Design the front leg of a small walking toy. It is carried by a 3.8 mm crank pin that circles the axle at 3.7 mm radius, 90 times a minute. A fixed M3 stud, 7.6 mm behind and 31 mm above the axle, guides it, so the leg has to slide and swing there. A 4 mm link pin sits 12.5 mm above the crank pin, on the line to the stud.

The rear legs hold the tail with a 15.5 mm reach from pivot to floor; match that reach below the crank pin. The foot should touch ahead of the crank pin while the leg leans back 10° to 24° from the vertical, or the robot tips onto its nose.

The crank pin gives 2.5 mm of width for the leg. The rear leg swings in the same plane and comes within 7 mm of your centre line, 49 mm above the crank pin. Loads are small: 1 N on the foot, up to 3 N at the crank. It walks on paving in summer; 6,000 a year.

Axle and stud are 31.9 mm apart, so as the crank turns the stud moves between 28.2 and 35.6 mm from the crank pin. A straight slot, 3.3 mm wide and from 19 to 41.5 mm, covers that with over 4 mm to spare at each end.

The leg is a flat blade of 2 mm acrylic, laser-cut, which still fits the crank pin's 2.5 mm at the thickest sheet. Holes of 4.1 mm for the crank and 4.2 mm for the link pin run freely.

The sole is an arc of 6 mm radius, 15.5 mm below the crank pin. Its centre lies down the leg, so when the leg leans back the contact moves ahead of the crank pin.

The blade is 15.5 mm wide at its broadest and leaves about 4 mm beside the slot's top. It narrows to 8.5 mm at the top, 49 mm up, where the rear leg passes closest.

The part in build123d (millimetres):

```python
"""Front leg."""

from math import sqrt
from build123d import *

SHEET = 2  # all plates
FRONT_FOOT, FRONT_TOP, FRONT_LINK = 15.5, 49, 12.5  # from the crank pin
GUIDE_SLOT_FROM, GUIDE_SLOT_TO = 19, 41.5
LEG_W, LEG_WIDEST_AT, FOOT_W, LEG_TOP_W = 15.5, 16, 10, 8.5
FRONT_SOLE_R = 6
FOOT_CORNER, LEG_TOP_CORNER = 2.5, 1.5
CRANK_PIN_HOLE, STUD_HOLE = 4.1, 3.3
POST_HOLE = 4.2
SIDES = RIGHT, LEFT = 1, -1


def corners(sketch, *points):
    """The sketch's vertices nearest to these points."""
    return [sketch.vertices().sort_by_distance((*p, 0))[0] for p in points]


def leg_outline(foot, top, sole_r):
    """A barrel-shaped blade along y, with an arc for its sole; the pin that carries it lies at the origin."""
    heel = sole_r - foot - sqrt(sole_r ** 2 - (FOOT_W / 2) ** 2)
    with BuildSketch() as outline:
        with BuildLine():
            ThreePointArc((-FOOT_W / 2, heel), (0, -foot), (FOOT_W / 2, heel))
            for s in SIDES:
                ThreePointArc((s * FOOT_W / 2, heel), (s * LEG_W / 2, LEG_WIDEST_AT), (s * LEG_TOP_W / 2, top))
            Line((-LEG_TOP_W / 2, top), (LEG_TOP_W / 2, top))
        make_face()
        fillet(corners(outline, *[(s * FOOT_W / 2, heel) for s in SIDES]), FOOT_CORNER)
        fillet(corners(outline, *[(s * LEG_TOP_W / 2, top) for s in SIDES]), LEG_TOP_CORNER)
    return outline.sketch


outline = leg_outline(FRONT_FOOT, FRONT_TOP, FRONT_SOLE_R)
with BuildPart() as leg:
    with BuildSketch():
        add(outline)
        Circle(CRANK_PIN_HOLE / 2, mode=Mode.SUBTRACT)
        with Locations((0, FRONT_LINK)):
            Circle(POST_HOLE / 2, mode=Mode.SUBTRACT)
        with Locations((0, (GUIDE_SLOT_FROM + GUIDE_SLOT_TO) / 2)):
            SlotOverall(GUIDE_SLOT_TO - GUIDE_SLOT_FROM, STUD_HOLE, rotation=90, mode=Mode.SUBTRACT)
    extrude(amount=SHEET)

result = leg.part
```
